Please design the plate that joins a wind-tunnel load cell to the tunnel floor. A small research aircraft stands on a strut above the cell. Take the plate's centre as datum.

- Floor: flat, four M6 threads on an 84 mm square. The screws go in from above, with the cell already fitted.
- Load cell: 62 mm square, sides parallel to the floor pattern, centred on top. Three M5 threads, 12 mm deep, lie on a 48 mm circle at 60, 180 and 300 degrees. The plug of the cell's lead lies over one floor hole, 35 mm above the plate.
- Load: 32 N upward and about 12 N m in pitch.

The underside must sit flat on the floor with nothing standing proud. People handle the plate at each set-up. Ten a year, used indoors.

The cell's screws have to enter from below, yet the plate must lie flat, so their heads are countersunk into the underside. An 8 mm plate leaves about 5 mm of straight hole beyond each cone, and an M5 x 16 screw then reaches 8 mm into the 12 mm thread.

The plate is 100 mm square. That puts 8 mm from each floor hole's centre to the edge, and a 10 mm M6 head clears the cell's sides by 6 mm. The cell's plug bars a straight key from one floor screw, so pull the plug before driving or loosening that one. The 12 N m over 84 mm is about 143 N for each pair of floor screws, so strength does not set the size.

I laser the outline from 6061-T6 and drill the holes, 6.6 mm for M6 and 5.5 mm for M5. The corners have a 4 mm radius, and tumbling takes off the sharp edges for handling.

The model, in CadQuery:

```python
"""Base plate. The origin is at the centre of its underside, z up."""

import cadquery as cq

BASE, BASE_HOLES = (100, 100, 8), 84
CELL_CIRCLE = 48
FLIP = cq.Plane(origin=(0, 0, 0), xDir=(1, 0, 0), normal=(0, 0, -1))

plate = (
    cq.Workplane("XY")
    .box(*BASE, centered=(True, True, False))
    .edges("|Z")
    .fillet(4)
    .copyWorkplane(cq.Workplane(FLIP))
    .rarray(BASE_HOLES, BASE_HOLES, 2, 2)
    .hole(2 * 3.3)
    .copyWorkplane(cq.Workplane(FLIP))
    .polarArray(CELL_CIRCLE / 2, 60, 360, 3)
    .cskHole(2 * 2.75, 2 * 5.7, 90)
)

result = plate
```
